A small quadcopter stands on four of these, one under each motor, so we need 800,000 a year. The part closes the motor's housing from below and keeps the motor from dropping out. Heights are from the floor, on the motor's axis.

- The housing's mouth is at z 3.4, with a bore of 7.35 mm that narrows upward by 0.5° a side. A groove 0.25 mm deep runs round it between z 4.2 and 5.3.
- The motor is 7 mm across and its underside is at z 7.3. Two 0.4 mm leads come out of it and leave through a slot 1.4 mm wide on one side.
- Three more slots, 1.5 mm wide, at 60°, 180° and 300° from that one, let cooling air in.
- All four slots are open at the mouth, where the housing is 9.2 mm across outside. The lead slot reaches up to z 8.3, the others to z 10.3.

While the propeller is pressed on, the craft stands on its feet; allow 30 N down the axis. It must go in by hand, without glue or screws.

The press load runs straight from motor to bench, so the part is a short column: a ring under the motor, a floor, and a 3.4 mm stub down to z 0. The stub is hollow, with a 1.4 mm core, to avoid a thick lump. In bending, the 1.1 mm floor works hardest: 30 x 1.3/(π x 3.4 x 1.1²/6) = 18 MPa round the stub. The stub's rounded tip is pressed harder still, as it stands on a flat only 1 mm across: 30/(π x 1²/4) = 38 MPa. ABS yields at 40 to 45 MPa, so the tip holds, but with little to spare, and it may flatten slightly.

ABS, injection moulded, gives a bead stiff enough to snap. The bead stands 0.25 mm proud and fits the groove with 0.03 mm of play. Its underside is steep, so the motor can't easily push the foot out, and its upper side slopes to lead it in.

The ring is 1.1 mm thick, with four 1.8 mm gaps that line up with the lead slot and the air slots. A 1.3 mm key in the lead slot sets the angle. It would enter an air slot too, and the ring would then cover the other two, so whoever fits the foot must put the key under the leads. The mould parts at the bead's crest, so no slide is needed.

The model, in build123d:

```python
"""Foot. Snaps into the pod and backs the motor."""

import math
from build123d import *

WALL = 1.0
DECK_WALL = 1.1
DRAFT = 1
RIB_DRAFT = 0.5
LEAD_IN = 0.3
POD_R = 4.7
POD_BOTTOM = 3.4
POD_TOP = 24.3
FOOT_D = 3.4
FOOT_BEAD, FOOT_BEAD_Z, FOOT_PLAY = 0.25, (4.2, 4.35, 4.6, 5.5), 0.03  # snaps into a groove of the pod
MOTOR_D = 7
MOTOR_LENGTH = 16
MOTOR_Z = POD_TOP - WALL - MOTOR_LENGTH
UP = Vector(0, 0, 1)


def tan(degrees):
    return math.tan(math.radians(degrees))


def plan(outline, z, inset=0.0):
    """A level face, inset from an anticlockwise outline of x, y and corner radius."""
    points, moved, radii = [Vector(x, y, z) for x, y, _ in outline], [], []
    for k, (*_, radius) in enumerate(outline):
        before, after = (points[k] - points[k - 1]).normalized(), (points[(k + 1) % len(points)] - points[k]).normalized()
        moved.append(points[k] + UP.cross(before + after) * (inset / (1 + before.dot(after))))
        radii.append(radius and max(radius - math.copysign(1, before.cross(after).Z) * inset, 0.4))
    face = Face(Wire.make_polygon(moved))
    for corner, radius in zip(moved, radii):
        if radius:
            face = face.fillet_2d(radius, [face.vertices().sort_by_distance(corner)[0]])
    return face


def oblong(x0, x1, y0, y1, z, radius=0):
    return plan([(x0, y0, radius), (x1, y0, radius), (x1, y1, radius), (x0, y1, radius)], z)


def profile(plane, points):
    return Face(Wire.make_polygon([plane.from_local_coords(p) for p in points]))


def drafted(face, height, angle=DRAFT):
    """A level face drawn up or down by height; it narrows by the angle as it goes."""
    way = UP * math.copysign(1, height)
    solid = Solid.extrude(face, way * abs(height))
    return solid.draft([f for f in solid.faces() if abs(f.normal_at().Z) < 0.01], Plane(face.center(), z_dir=way), angle)


def rib(x0, x1, y0, y1, tip, root):
    """A rib of that plan at its tip, which thickens toward its root."""
    return drafted(oblong(x0, x1, y0, y1, tip), root - tip, -RIB_DRAFT)


def boss(d, tip, root):
    """A round boss or core on the z axis, d across at its tip."""
    return Solid.make_cone(d / 2, d / 2 + abs(root - tip) * tan(RIB_DRAFT), abs(root - tip), Plane((0, 0, tip), z_dir=(0, 0, root - tip)))


def foot_bead(play=0.0):
    """The groove in the pod's mouth; with play, the bead that snaps into it. Its underside is steep, and keeps the foot in the pod."""
    shoulder, low, high, top = FOOT_BEAD_Z
    r = MOTOR_D / 2 + (POD_TOP - WALL - shoulder) * tan(RIB_DRAFT) - play
    under = shoulder - 0.1 * (low - shoulder) / FOOT_BEAD
    return Solid.revolve(profile(Plane.XZ, [(0, under), (r - 0.1, under), (r + FOOT_BEAD, low), (r + FOOT_BEAD, high), (r - 0.1, top), (0, top)]), 360, Axis.Z)


r, floor, widest = MOTOR_D / 2 + MOTOR_LENGTH * tan(RIB_DRAFT) - FOOT_PLAY, POD_BOTTOM + DECK_WALL, FOOT_BEAD_Z[1]
with BuildPart() as foot:
    add(boss(FOOT_D, 0, POD_BOTTOM))
    fillet(foot.edges().group_by(Axis.Z)[0], 1.2)
    add([boss(2 * r, MOTOR_Z, widest), boss(2 * r, POD_BOTTOM, widest)])
    chamfer(foot.edges().group_by(Axis.Z)[-1], LEAD_IN)
    add(foot_bead(FOOT_PLAY))
    add([boss(2 * (r - DECK_WALL), floor, MOTOR_Z), boss(FOOT_D - 2 * WALL, DECK_WALL, floor)], mode=Mode.SUBTRACT)
    for angle in (0, 120, 180, 240):
        add(rib(1, r + 1, -0.9, 0.9, floor, MOTOR_Z).rotate(Axis.Z, angle), mode=Mode.SUBTRACT)
    add(Solid.extrude(oblong(-POD_R + 0.2, -r + 0.3, -0.65, 0.65, POD_BOTTOM), UP * DECK_WALL))  # a key in the leads' slot

result = foot.part
```
